Once a track is tensioned, its side frame must be locked to the beam it slides on. This part is drawn against the beam's side by two nuts.

- Beam: 100 mm high with 8 mm corner radii; its middle is 212 mm above the ground.
- Studs: two M24 threads, one 68.2 mm above and one 68.2 mm below the beam's middle. Their shoulders end 2 mm short of the beam's face.
- Nuts: 150 N m on washers of 44 mm diameter. Expect a long spanner and twice that torque.
- A wall stands 104 mm behind the studs' axes, and the frame must be able to slide back at least 55 mm.
- Keep 90 mm above the ground.
- Stones and mud strike it.

Needed each year: 80.

The strap is a short beam, bent over the edges of the beam it clamps. At 150 N m an M24 nut pulls with about 31 kN, 26 mm outside the flat it bears on. A section 80 × 15 mm then sees 273 MPa. Twice the torque would give 546 MPa and leave mild plate bent, so I use 450 HB wear plate, which stays straight.

The width of 80 mm leaves 64 mm of sliding travel before the wall. The strap is 220 mm long, which ends it 102 mm above the ground. Holes of 25 mm fit the M24 threads with 1 mm of play, and the corners are rounded to 22 mm.

It stays flat and needs only the laser. Paint is kept off where it bears on the beam and under the washers, so the clamping force doesn't fade as paint creeps.

The part in CadQuery (millimetres):

```python
"""Strap."""

import cadquery as cq

BEAM_H = 100
TIE_D = 35
TIE_PLAY = 0.7
TIE_SPREAD = BEAM_H / 2 + TIE_D / 2 + TIE_PLAY
STRAP_W, STRAP_H, STRAP_T, STRAP_R, STRAP_HOLE_D = 80, 220, 15, 22, 25

strap = (
    cq.Workplane("XY")
    .box(STRAP_W, STRAP_H, STRAP_T, centered=(True, True, False))
    .edges("|Z")
    .fillet(STRAP_R)
    .cut(
        cq.Workplane("XY")
        .pushPoints([(0, TIE_SPREAD), (0, -TIE_SPREAD)])
        .circle(STRAP_HOLE_D / 2)
        .extrude(STRAP_T)
    )
)

result = strap
```
